Each front bogie of a rail cart swings on a pin held by the two webs of a box girder. When a wheel flange runs against the rail, the bogie pushes one web sideways at the pin. This piece ties the webs together above the pin.

Requirements, with heights from the floor:
- Webs' inner faces: 240 mm apart, 19 mm thick.
- Underside of the girder's top flange: 505 mm. Long fillet welds run along its corners with the webs.
- Pin centre: 265 mm. The bogie's boss turns round it with a radius of 58 mm and must never touch, even with scale on it.
- Side thrust: about 9 kN per bogie.
- Welded in before the girder is closed; 200 a year.

The closer the tie sits to the pin, the less the web bends. The boss reaches up to 323 mm. I leave 7 mm for scale and weld distortion and start the plate at 330.

Its side welds begin at 350, so the 9 kN acts on the web with a lever of 85 mm. With only the top flange to hold the webs, that lever would be 240 mm and the bending nearly three times as much.

The plate fills the girder's full 240 mm width and runs up to the top flange. It is plain S235, 15.88 mm thick, plasma-cut. The corners are cut off by 20 mm: at the top this lets the girder's long welds run through without a stop.

The model, in FreeCAD:

```python
"""Pivot diaphragm. Ties the two webs together close over the bogie's pin, against the flanges' side thrust.
Drawn lying flat: y is the height from the floor, z the plate's thickness."""

import FreeCAD as App
import Part
from FreeCAD import Vector

T_16 = 15.88
T_19 = 19.05
FLANGE_D = 390
AXLE_Z = FLANGE_D / 2
DECK_TOP = 540
DECK_T = T_19
UNDER = DECK_TOP - DECK_T
WEB_IN = 120
TOP_FLANGE_T = 16
GIRDER_ROOF = UNDER - TOP_FLANGE_T
DIAPHRAGM_T = T_16
SNIPE = 20
PIVOT_RISE = 70
PIVOT_R = 58
PIVOT_Z = AXLE_Z + PIVOT_RISE
ROCKER_GAP = 7


def mirrored(half):
    """The corners of an outline that is symmetric about its y axis."""
    return half + [(-x, y) for x, y in reversed(half) if x]


low = PIVOT_Z + PIVOT_R + ROCKER_GAP

foot = [(WEB_IN - SNIPE, low), (WEB_IN, low + SNIPE)]
corners = mirrored(foot + [(WEB_IN, GIRDER_ROOF - SNIPE), (WEB_IN - SNIPE, GIRDER_ROOF)])
outline = Part.makePolygon([Vector(x, y, 0) for x, y in corners + corners[:1]])
plate = Part.Face(outline).extrude(Vector(0, 0, DIAPHRAGM_T))

result = plate
Part.show(result)
```
